Twelve M8 screws of class 12.9, on a 72 mm circle, pull an aluminium robot arm against its elbow gear unit. Each is tightened to about 29 kN, and its head is 13 mm across. The cast aluminium bears about 250 MPa, so something must spread the load between heads and arm. It lies in a round recess of 90.6 mm diameter and 5 mm depth. In the centre is a grease plug with a 14 mm head, which must come out with the screws left tight. 300 robots a year, one set each.

Without help, a head bears on π/4 × (13² − 9²) = 69 mm², and 29 kN gives 420 MPa. The aluminium would creep and the screws would go slack.

Twelve thick washers would do, but they are loose pieces to drop and mix up. One ring does it: 90 mm outside, 4.76 mm thick, with twelve 9 mm holes. Each screw now presses on a patch of about 18 by 19 mm less its hole, some 275 mm², which is about 105 MPa. I choose S355 because the heads press on the ring with the full 420 MPa over a small area, where softer steel would settle more.

The ring drops into its recess with 0.3 mm of room all round, and its face stays just below the rim. A 24 mm bore leaves 5 mm round the plug's head. The piece is flat, so it is cut by laser, holes included.

CAD program (build123d, mm):

```python
"""J3 clamp ring."""

import math
from collections import namedtuple
from functools import cache
from build123d import *

X, Y, Z = Vector(1, 0, 0), Vector(0, 1, 0), Vector(0, 0, 1)
CUT = Mode.SUBTRACT
SHOULDER_OUT, SHOULDER_UP = 150, 455
ARM_LENGTH = 620
PLATE = 4.76
Thread = namedtuple("Thread", "pitch drill clear head key")
THREAD = {3: Thread(0.5, 2.5, 3.4, 5.5, 2.5), 4: Thread(0.7, 3.3, 4.5, 7, 3), 5: Thread(0.8, 4.2, 5.5, 8.5, 4), 6: Thread(1, 5, 6.6, 10, 5),
          8: Thread(1.25, 6.8, 9, 13, 6), 10: Thread(1.5, 8.5, 11, 16, 8), 12: Thread(1.75, 10.2, 13.5, 18, 10)}
J2_MOUTH = 162
ARM_SEAT = -103
LOW_RECESS = (66, 131)
HIGH_RECESS = (48, 102)
CLAMP_RING_BORE = 24
DOG_ANGLE = 22.5
DOG_GRIP = 10
J3_MOUTH = 136


def frame(at, z, x=None):
    return Location(Plane(at, x_dir=x, z_dir=z))


def ring(centre, axis, pitch, count, start=0, first=None):
    """Points on a pitch circle; angles count from y about x, and from x about the other axes."""
    first = first or (Y if abs(axis.X) > 0.9 else X)
    return [Vector(centre) + first.rotate(Axis((0, 0, 0), axis), start + 360 * k / count) * (pitch / 2) for k in range(count)]


def outline(points, plane=Plane.XY):
    """A flat face through corners (u, v) or (u, v, radius)."""
    if sum(a[0] * b[1] - b[0] * a[1] for a, b in zip(points, points[1:] + points[:1])) < 0:
        points = points[::-1]
    corners, edges = [], []
    for before, here, after in zip(points[-1:] + points[:-1], points, points[1:] + points[:1]):
        p, radius = Vector(here[:2]), here[2] if len(here) > 2 else 0
        a, b = (Vector(before[:2]) - p).normalized(), (Vector(after[:2]) - p).normalized()
        half = math.radians(a.get_angle(b)) / 2
        corners.append((p + a * (radius / math.tan(half)), p + (a + b).normalized() * (radius / math.sin(half) - radius) if radius else None, p + b * (radius / math.tan(half))))
    for (start, middle, end), following in zip(corners, corners[1:] + corners[:1]):
        if middle is not None:
            edges.append(Edge.make_three_point_arc(start, middle, end))
        if (following[0] - end).length > 1e-6:
            edges.append(Edge.make_line(end, following[0]))
    return plane * Face(Wire(edges))


def oblong(u, v, radius=0):
    return [(u[0], v[0], radius), (u[1], v[0], radius), (u[1], v[1], radius), (u[0], v[1], radius)]


def slab(points, axis, span, mode=Mode.ADD):
    """An outline in (y, z), (x, z) or (x, y), extruded along the third axis over span."""
    plane = Plane.YZ.offset(span[0]) if axis == X else Plane.XZ.offset(-span[0]) if axis == Y else Plane.XY.offset(span[0])
    return extrude(outline(points, plane), amount=span[1] - span[0], dir=axis, mode=mode)


def turned(profile, at=(0, 0, 0), axis=Z, mode=Mode.ADD):
    """A profile of (radius, height) corners, revolved."""
    across = X if abs(axis.X) < 0.9 else Z
    across = (across - axis * across.dot(axis)).normalized()
    return revolve(outline(profile, Plane(at, x_dir=across, z_dir=across.cross(axis))), Axis(at, axis), mode=mode)


def holes(d, span, points, out):
    with Locations(*[frame(Vector(p) + out * span[0], out) for p in points]):
        Cylinder(d / 2, span[1] - span[0], align=(Align.CENTER, Align.CENTER, Align.MIN), mode=CUT)


class Screws:
    """A set of equal screws. points: where the heads bear; out: the way that the heads look; grip: what they clamp;
    through: the thickness of the tapped piece, where the thread runs right through it; sunk: the depth of the heads' counterbores."""

    def __init__(self, name, m, length, points, out, grip, through=0, sunk=0, norm="ISO4762"):
        self.name, self.m, self.length, self.out, self.grip, self.through, self.sunk, self.norm = name, m, length, out, grip, through, sunk, norm
        self.points, self.thread, self.title = [Vector(p) for p in points], THREAD[m], name.split(",")[0] + "s" * (len(points) > 1)
        self.mouths = [p - out * grip for p in self.points]
        self.tap_depth = through or round(length - grip + 2 * self.thread.pitch, 1)
        self.drill_depth = through or round(self.tap_depth + 2 * self.thread.pitch + 0.5, 1)
        self.counterbore, self.countersink = self.thread.head + 1, round(2.24 * m + 0.1, 1)

    def clear(self):
        holes(self.thread.clear, (-self.grip, 0), self.points, self.out)
        if self.norm == "ISO10642":
            with Locations(*[frame(p + self.out * self.sunk, -self.out) for p in self.points]):
                Cone(self.countersink / 2 + self.sunk, 0, self.countersink / 2 + self.sunk, align=(Align.CENTER, Align.CENTER, Align.MIN), mode=CUT)
        elif self.sunk:
            holes(self.counterbore, (0, self.sunk), self.points, self.out)

    def tapped(self, above=0):
        holes(self.m, (-self.tap_depth, above), self.mouths, self.out)
        if not self.through:
            holes(self.thread.drill, (-self.drill_depth, 0), self.mouths, self.out)

    def threads(self):
        return [tapped_hole(self.m, p, p - self.out * self.tap_depth) for p in self.mouths]

    def copies(self, place):
        screw = make_screw(self.norm, self.m, self.length)
        return [place * frame(p, self.out) * screw for p in self.points]

    def names(self):
        return [f"{self.name}-{k + 1}" for k in range(len(self.points))]


def tapped_hole(m, start, end, pitch=None, male=False):
    return {"male": male, "d": m, "pitch": pitch or THREAD[m].pitch, "from": list(Vector(start)), "to": list(Vector(end))}


Reducer = namedtuple("Reducer", "name ratio output front flange spigot bore bearing case_ring output_ring thread_depth grams")
J2_REDUCER = Reducer("cycloidal reducer, two-stage, size 42, 121 to 1, 412 N m, main bearings for 1660 N m", 121, 112, (132, 9), (159, 23, 45), (130, 65), 38, (9, 12), (145, 16, 6), (88, 10, 10), 22, 6300)
J3_REDUCER = Reducer("cycloidal reducer, two-stage, size 25, 108 to 1, 245 N m, main bearings for 784 N m", 108, 92, (110, 9), (133, 21, 41), (108, 60), 36, (8, 11), (123, 16, 5), (72, 12, 8), 22, 3800)
J2_AT = Vector(0, -SHOULDER_OUT, SHOULDER_UP)
J3_AT = Vector(0, 0, ARM_LENGTH)


def case_screws(name, r, at, axis, length, start, first=None):
    """They pass through the reducer's flange from its output side."""
    pitch, count, m = r.case_ring
    return Screws(name, m, length, ring(at + axis * r.flange[1], axis, pitch, count, start, first), -axis, r.flange[2] - r.flange[1])


def dog_screws(name, case):
    """Two screws of a case's ring on each side of the stop dog's middle are longer, and hold the dog too. It gives the others, and these."""
    count = len(case.points)
    longer = [(round(DOG_ANGLE / 360 * count) + k) % count for k in (-2, -1, 1, 2)]
    points = [case.points[k] + case.out * DOG_GRIP for k in longer]
    return (Screws(case.name, case.m, case.length, [p for k, p in enumerate(case.points) if k not in longer], case.out, case.grip),
            Screws(name, case.m, case.length + DOG_GRIP, points, case.out, case.grip + DOG_GRIP))


J2_CASE_RING = case_screws("J2 case screw", J2_REDUCER, J2_AT + X * ARM_SEAT, X, 35, 0)
J2_CASE_SCREWS, J2_DOG_SCREWS = dog_screws("J2 dog screw", J2_CASE_RING)
J3_CASE_RING = case_screws("J3 case screw", J3_REDUCER, X * ARM_SEAT, X, 30, 0)
J3_CASE_SCREWS, J3_DOG_SCREWS = dog_screws("J3 dog screw", J3_CASE_RING)
Buffer = namedtuple("Buffer", "long wide at pad")  # long: with its tube; at: its middle's distance from the joint's axis; pad: its thickness
Crush = namedtuple("Crush", "bore wall root heel")
Dog = namedtuple("Dog", "joint reducer screws mouth key post buffer tube")  # key: (width, reach); post: (outer radius, angle of its faces)
J2_DOG = Dog("J2", J2_REDUCER, J2_DOG_SCREWS, J2_MOUTH, (72, 86), (85, 30), Buffer(48, 20, 74, 4), Crush(14, 1.6, 1, 10))
J3_DOG = Dog("J3", J3_REDUCER, J3_DOG_SCREWS, J3_MOUTH, (60, 73), (66, 32), Buffer(32, 13, 58.5, 2), Crush(9.5, 1, 0.4, 8))
Head = namedtuple("Head", "at radius reducer groove recess dog way ring")
ARM_HEADS = [Head(Vector(0, 0, 0), 96, J2_REDUCER, (61, 89), LOW_RECESS, J2_DOG, -1, 108), Head(J3_AT, 72, J3_REDUCER, (50, 67), HIGH_RECESS, J3_DOG, 1, 90)]


def hexagon(across_flats, span, mode=Mode.ADD):
    return slab([(p.X, p.Y) for p in ring((0, 0, 0), Z, across_flats / math.cos(math.radians(30)), 6)], Z, span, mode)


HEXAGON_HEADS = {3: (5.5, 2)}


@cache
def make_screw(norm, m, length):
    t, tip = THREAD[m], [(0, -length), (0.4 * m, -length), (m / 2, 0.1 * m - length)]
    if norm == "ISO4017":
        flats, high = HEXAGON_HEADS[m]
        with BuildPart() as screw:
            turned([*tip, (m / 2, 0), (0, 0)])
            hexagon(flats, (0, high))
        return screw.part
    head, top, key = {"ISO4762": ([(m / 2, 0), (t.head / 2, 0), (t.head / 2, 0.9 * m), (t.head / 2 - 0.1 * m, m)], m, t.key),
                      "ISO10642": ([(m / 2, -0.62 * m), (1.12 * m, 0)], 0, 0.62 * m),
                      "ISO7380": ([(m / 2, 0), (0.95 * m, 0), (0.95 * m, 0.2 * m, 0.15 * m), (0.4 * m, 0.55 * m)], 0.55 * m, 0.62 * m),
                      "ISO4026": ([(m / 2, 0)], 0, m / 2)}[norm]
    with BuildPart() as screw:
        turned([*tip, *head, (0, top)])
        hexagon(key, (top - (0.55 if norm == "ISO4762" else 0.4) * m, top), CUT)
    return screw.part


head = ARM_HEADS[1]

pitch, count, m = head.reducer.output_ring
with BuildPart() as washer:
    turned(oblong((CLAMP_RING_BORE / 2, head.ring / 2), (0, PLATE)))
    holes(THREAD[m].clear, (0, PLATE), ring((0, 0, 0), Z, pitch, count), Z)

result = washer.part
```
